The floor of a robot's base has a round opening of 100 mm, through which the cables inside are reached. It needs a lid that also carries a plastic disc on which those cables slide.

All sizes are from the opening's centre, seen from below, with x forward. Round the opening the base has a recess 124 mm across and 4 mm deep. The base stands flat on a bench, so nothing may come out of the recess. In it are four M3 threads on a 112 mm circle, at 45° to x. The disc lies on the lid's upper side and has two M3 threads at x = ±25, reached from below. Button heads of these screws are 1.65 mm high.

The load is only the cables and a fitter's hand. The room is dry, but benches get wiped. We build 1,500 a year.

The 4 mm recess has to hold both the lid and its screw heads. With 2 mm sheet and 1.65 mm heads the stack is 3.65 mm and stays 0.35 mm off the bench; 3 mm sheet would make the base rock on its screws.

The lid is a plain disc of 122 mm, which leaves 1 mm all round in the recess and rests on an 11 mm wide ring of the casting. Six 3.4 mm holes take the screws: four into the base and two into the plastic disc. The outer ones keep 3.3 mm of metal to the rim.

Mild steel is stiff enough at this thickness for cables and a hand, and zinc plating protects it from wet cloths. A flat disc with round holes is laser-cut in one step and needs no tool of its own.

CAD program (CadQuery, mm):

```python
"""Bottom plate."""

import cadquery as cq

CLEARANCE = {2.5: 2.9, 3: 3.4, 4: 4.5, 5: 5.5, 8: 9}
BOTTOM_D = 122
BOTTOM_PCD = 112
GLIDE_SCREWS = (50, (0, 180))
FOUR = range(45, 360, 90)
LID_T = 2

glide_pcd, glide_angles = GLIDE_SCREWS

result = (
    cq.Workplane("XY")
    .circle(BOTTOM_D / 2)
    .extrude(LID_T)
    .faces(">Z")
    .workplane()
    .polarArray(BOTTOM_PCD / 2, FOUR[0], 360, len(FOUR))
    .hole(CLEARANCE[3])
    .faces(">Z")
    .workplane()
    .polarArray(glide_pcd / 2, glide_angles[0], 360, len(glide_angles))
    .hole(CLEARANCE[3])
)
```
